- The bearing barrel of a crane's wall bracket; it swings on a fixed upright pivot.
- It carries two bought bronze bushes, bore 20, outside 24, length 20, one flush with each end.
- Datum is the lower end face. Two 8 mm steel plates surround the barrel, at 0 to 8 and 72 to 80 mm up, and an 8 mm upright web meets it between them. All become one piece with it.
- A thrust washer, 20.2 by 36, bears under the lower end.
- A grease nipple with an M6 × 1 shank 5.5 long goes in at one side, 40 up, and must feed both bushes.
- Radial load 5.4 kN, shared by the bushes; a hard push at the end of swing can add 12 kN. Slow swinging, yearly greasing.
- Quantity: 600 a year.

Two bushes at the ends of an 80 mm barrel leave 40 between them, which serves as a grease chamber fed by the one nipple at mid-height. Bush pressure is 5400 / (2 × 20 × 20) = 6.8 MPa, and 22 for a moment in a hard push.

The outside is 36. With the 24 bore this gives a 6 mm wall, just enough for the nipple's 5.5 shank to have a full thread without reaching into the bore.

I turn it from S355 bar, which welds readily to the web. Welding would distort a finished bore, so the bore is reamed and the nipple hole tapped afterwards. The bore runs straight through, so one reamer can do it in line. Each end opens to 25 over 1.5 mm to start the bush squarely, and the outer edges have a 1 mm chamfer.

The model, in build123d:

```python
"""Pivot tube."""

from build123d import *

EDGE = 1  # chamfer on machined edges
LEAD, LEAD_L = 1, 1.5  # lead-in of a seat, on the diameter and along it
BRACKET_H = 80
PIVOT_TUBE_D = 36
BUSH_D = 24
NIPPLE = 6  # DIN 71412 port
UP = (Align.CENTER, Align.CENTER, Align.MIN)


def radial(angle, r, z):
    """A place at radius r whose z axis points away from the upright axis."""
    return Rot(0, 0, angle) * Pos(r, 0, z) * Rot(0, 90, 0)


def rim(part, d, z):
    """The circular edges of diameter d at height z."""
    circles = part.edges().filter_by(GeomType.CIRCLE)
    return [e for e in circles if abs(e.radius - d / 2) + abs(e.arc_center.Z - z) < 0.001]


def ring(bore, outside, height):
    with BuildPart() as part:
        Cylinder(outside / 2, height, align=UP)
        Hole(bore / 2)
    return part.part


with BuildPart() as tube:
    add(ring(BUSH_D, PIVOT_TUBE_D, BRACKET_H))
    chamfer(rim(tube, PIVOT_TUBE_D, 0) + rim(tube, PIVOT_TUBE_D, BRACKET_H), EDGE)
    with Locations(Pos(), Pos(0, 0, BRACKET_H) * Rot(180, 0, 0)):
        Cone((BUSH_D + LEAD) / 2, BUSH_D / 2, LEAD_L, align=UP, mode=Mode.SUBTRACT)
    with Locations(radial(90, 0, BRACKET_H / 2)):
        Cylinder(NIPPLE / 2, PIVOT_TUBE_D, align=UP, mode=Mode.SUBTRACT)

result = tube.part
```
